Design the joint between a drone's leg and its skid tube.

Datum: the skid's axis, which is level and runs fore and aft. The leg's axis crosses it at a right angle and leans 18° from upright.

- Skid: a 16 mm tube that passes through and is glued. A 3.2 mm hole in its upper wall, on the leg's axis, takes an M3 x 10 locating screw.
- Leg: a 25 mm tube whose end lies 14 mm from the datum. An M4 x 35 bolt crosses it fore and aft at 26 mm, with a nut 5 mm high.
- The ground is 15 mm below the datum, under soft sleeves at the skid's ends. Keep 4 mm clear of it before the sleeves take any weight.
- A hard landing pushes 1.6 kN up through the joint.
- Wet grass and grit.
- 240 a year.

Most of this joint is round about the leg, so it is turned from 6061 bar and then cross-bored for the skid; only the foot's round and flanks are milled. A weldment would need jigs and would soften the alloy.

The leg's socket is 25.3 mm in bore, which leaves a glue gap, and 32 mm deep in a 30 mm body. The leg stands on a floor almost 6 mm thick, which takes the landing push directly. The M3 screw goes down through that floor into the skid, and the leg then covers its head.

Below, the foot is rounded about the skid at 10.2 mm radius. That leaves 2 mm of metal under the 16.3 mm bore and 4.8 mm to the ground. Because it is round, the 18° lean brings no corner lower. The flanks widen upward at 20° to meet the body.

Two 10 mm spot faces, 27.6 mm apart, give bolt head and nut flat seats and leave the bolt long enough for its nut.

The part in build123d (millimetres):

```python
"""Skid tee. The origin is on the skid's axis; y runs along the skid, and z up the leg, 18 degrees from upright."""

from math import cos, radians, sin
from build123d import *

TUBE_GLUE = 0.3
SKID_D = 16
STRUT_D = 25
TEE_FLOOR, TEE_BOLT_Z, TEE_BOLT_D, TEE_FLAT, TEE_SEAT_D = 14, 26, 4.2, 13.8, 10
TEE_FOOT_R, TEE_FLANK = 10.2, 20  # the foot is rounded about the skid, and is 4.8 clear of the ground until the sleeves take weight
TEE_OUTSIDE = [(14.5, 46), (15, 45), (15, 12), (12, -4), (12, -10.5)]
TEE_BORE = STRUT_D + TUBE_GLUE
TEE_INSIDE = [(TEE_BORE / 2 + 0.4, TEE_OUTSIDE[0][1]), (TEE_BORE / 2, TEE_OUTSIDE[0][1] - 0.4), (TEE_BORE / 2, TEE_FLOOR)]


def both_sides(half):
    """A whole outline from its +x half."""
    return [*half, *((-x, y) for x, y in reversed(half))]


def polar(r, angle):
    return r * cos(radians(angle)), r * sin(radians(angle))


def half_section(points):
    """The section of a turned piece from (r, z); a third number is the radius of an arc that ends there."""
    with BuildSketch(Plane.XZ) as section:
        with BuildLine():
            for a, b in zip(points, [*points[1:], points[0]]):
                if len(b) == 3:
                    RadiusArc(a[:2], b[:2], b[2])
                else:
                    Line(a[:2], b)
        make_face()
    return section.sketch


def tee_foot(length):
    """In (x, z): the top of a flank, and where it meets the round of the foot."""
    low = Vector(polar(TEE_FOOT_R, -TEE_FLANK))
    return [tuple(p)[:2] for p in (low + Vector(polar(length, 90 - TEE_FLANK)), low)]


high, low = tee_foot(60)
with BuildPart() as tee:
    revolve(half_section([(0, TEE_FLOOR), *reversed(TEE_INSIDE), *TEE_OUTSIDE, (0, TEE_OUTSIDE[-1][1])]), Axis.Z)
    with BuildSketch(Plane.XZ):
        Circle(TEE_FOOT_R)
        Polygon(*both_sides([low, high]), align=None)
    extrude(amount=STRUT_D, both=True, mode=Mode.INTERSECT)
    with Locations(Rot(90, 0, 0)):
        Hole((SKID_D + TUBE_GLUE) / 2, STRUT_D)
    with Locations(Pos(0, 0, TEE_BOLT_Z) * Rot(90, 0, 0)):
        Hole(TEE_BOLT_D / 2, STRUT_D)
    with Locations(*[Pos(0, s * TEE_FLAT, TEE_BOLT_Z) * Rot(-90 * s, 0, 0) for s in (1, -1)]):
        Cylinder(TEE_SEAT_D / 2, 5, align=(Align.CENTER, Align.CENTER, Align.MIN), mode=Mode.SUBTRACT)
    with Locations((0, 0, TEE_FLOOR)):
        Hole(1.5, TEE_FLOOR)

result = tee.part
```
